Two glass panes form an oven door's window. Something has to hold them apart and keep them from rattling, without showing in the view.

- Panes: 152 x 52 mm, corners of 3 mm radius, both centred on the window.
- Their facing surfaces end up 5 mm apart when the door is screwed together; that squeeze is all that holds the glass.
- The front pane lies against the door's front sheet and the rear one against its inner plate, each on a felt gasket 1.5 mm thick that is squeezed to 1.2.
- Clear view: 140 x 40 mm, corners of 10 mm radius, on the same centre.
- The rear pane reaches 280 °C and the front one stays much cooler, so they grow by different amounts.
- Sheet-metal tolerances of a few tenths must not crack or free the glass.
- One a door, 2,000 a year.

A rigid frame would leave every sheet-metal error to the two thin gaskets. They are squeezed by only 0.3 mm each, so 0.6 mm too much room would free the glass. I use glass-fibre felt, which stands 280 °C and gives way. It is 6 mm thick when free and is squeezed to 5, a sixth of its thickness, so a few tenths either way still leave it pressed. The panes can also creep against it as they grow.

The part is a flat frame, die cut in one stroke. Its outside matches the panes at 152 x 52 with 3 mm corners, so it can be lined up with their edges. The opening is 141 x 41, which sets the felt 0.5 mm back from the view's straight edges. That leaves a band 5.5 mm wide along each side, in one piece without joints.

The model, in CadQuery:

```python
"""Pane spacer. Drawn free; the inner plate squeezes it by a sixth between the panes."""

import cadquery as cq

WINDOW_W, WINDOW_H, WINDOW_R = 140, 40, 10
PANE_LAP = 6
PANE_R = 3
PANE_SPACER_T = 6
thick = PANE_SPACER_T

window = (
    cq.Workplane("XY")
    .rect(WINDOW_W + 1, WINDOW_H + 1)
    .extrude(thick)
    .edges("|Z")
    .fillet(WINDOW_R)
)

frame = (
    cq.Workplane("XY")
    .rect(WINDOW_W + 2 * PANE_LAP, WINDOW_H + 2 * PANE_LAP)
    .extrude(thick)
    .edges("|Z")
    .fillet(PANE_R)
    .cut(window)
)

result = frame
```
